A bench wire stripper of 32 kg, used indoors, needs a floor for its sheet case, 400 a year. It lies inside a 1.5 mm steel wall, flush with the wall's lower edge, in a space 465 mm wide and 377 mm deep to the rear panel's seat, with 18.5 mm corner radii in front and 15 mm inward wall flanges at the rear. From the middle, the wall's front inner face and the underside, 50 mm high rubber feet with M6 studs sit at x ±195, y 38.5 and 338.5, a 4 kg electrics tray has M4 threads at x ±211, y 123.5 and 308.5, an M4 earth stud stands at x 95, y 33.5, and the rear panel's M3 screws enter at x ±100, 12.5 mm up; on an uneven bench two feet may carry everything, 32 × 9.81 / 2 = 157 N each.

Feet, tray and rear panel all meet on this one piece, which also closes the case from below. It is DC01 sheet, laser-cut and folded once, so it needs no tooling and can be welded to the steel wall.

At 2.5 mm the floor is (2.5 / 1.5)³ = 4.6 times as stiff as the wall's sheet. That helps where a sideways push on the machine tilts the 50 mm feet. Holes of 8.7 mm take pressed-in M6 nuts, so the feet screw in from below; the tray's screws pass through holes of 4.5 mm.

The rear edge folds up into an 18 mm flange for the panel's M3 nuts. A nut body of 6.3 mm reaches 12.5 + 3.15 = 15.7 mm up, so a 15 mm flange would be too low. The flange is 437 mm wide and stops 0.5 mm short of each wall flange. Notches 5 mm deep at its ends are as deep as the bend, which therefore ends free.

CAD program (CadQuery, mm):

```python
"""Case floor.

x = 0 is the middle, y = 0 lies 11.5 mm in front of the wall's front inner face,
and z = 0 is the bench, 50 mm below the floor's underside.
"""

import cadquery as cq

SIDES = (-1, 1)  # inlet, outlet
CLEAR = {3: 3.4, 4: 4.5, 5: 5.5, 6: 6.6}  # ISO 273
CLINCH = {3: (4.2, 6.3, 1.5), 4: (5.4, 7.9, 2), 5: (6.4, 8.7, 2), 6: (8.7, 11, 4)}  # hole, body, height
SHEET, FLOOR_T = 1.5, 2.5
CASE_W, CASE_Y, CASE_Z, CASE_R = 468, (10, 388.5), (50, 350), 20
FLANGE = 15
FLOOR_FLANGE = 18
FLANGE_GAP = 0.5
FOOT_AT = [(side * 195, y) for side in SIDES for y in (50, 350)]
REAR_SCREW_AT = [(side * x, z) for side in SIDES for x, z in ((224.5, 90), (224.5, 200), (224.5, 310), (100, 340.5), (100, 62.5))]
TRAY_SCREW_AT = [(side * 211, y) for side in SIDES for y in (135, 320)]

FLOOR_HOLES = ((FOOT_AT, CLINCH[6][0]), (TRAY_SCREW_AT, CLEAR[4]))

front, rear, bottom = CASE_Y[0] + SHEET, CASE_Y[1], CASE_Z[0]

# Sheet folded up at the rear, with an inside radius of one thickness.
floor = (
    cq.Workplane("YZ")
    .moveTo(front, bottom)
    .lineTo(rear - 2 * FLOOR_T, bottom)
    .tangentArcPoint((2 * FLOOR_T, 2 * FLOOR_T))
    .lineTo(rear, bottom + FLOOR_FLANGE)
    .lineTo(rear - FLOOR_T, bottom + FLOOR_FLANGE)
    .lineTo(rear - FLOOR_T, bottom + 2 * FLOOR_T)
    .tangentArcPoint((-FLOOR_T, -FLOOR_T))
    .lineTo(front, bottom + FLOOR_T)
    .close()
    .extrude(CASE_W / 2 - SHEET, both=True)
    .edges("|Z and <Y")
    .fillet(CASE_R - SHEET)
)

# A rear flange and its bend stop short of the wall's two.
clearance = FLANGE + FLANGE_GAP
floor = floor.cut(
    cq.Workplane("XY", origin=(0, 0, bottom))
    .pushPoints([(side * (CASE_W - clearance) / 2, rear - FLOOR_T) for side in SIDES])
    .rect(clearance, 2 * FLOOR_T)
    .extrude(FLOOR_FLANGE)
)

for places, diameter in FLOOR_HOLES:
    floor = floor.cut(
        cq.Workplane("XY", origin=(0, 0, bottom))
        .pushPoints(places)
        .circle(diameter / 2)
        .extrude(FLOOR_T)
    )

# rear nut holes
floor = floor.cut(
    cq.Workplane("XZ", origin=(0, rear, 0))
    .pushPoints(REAR_SCREW_AT)
    .circle(CLINCH[3][0] / 2)
    .extrude(FLOOR_T)
)

result = floor
```
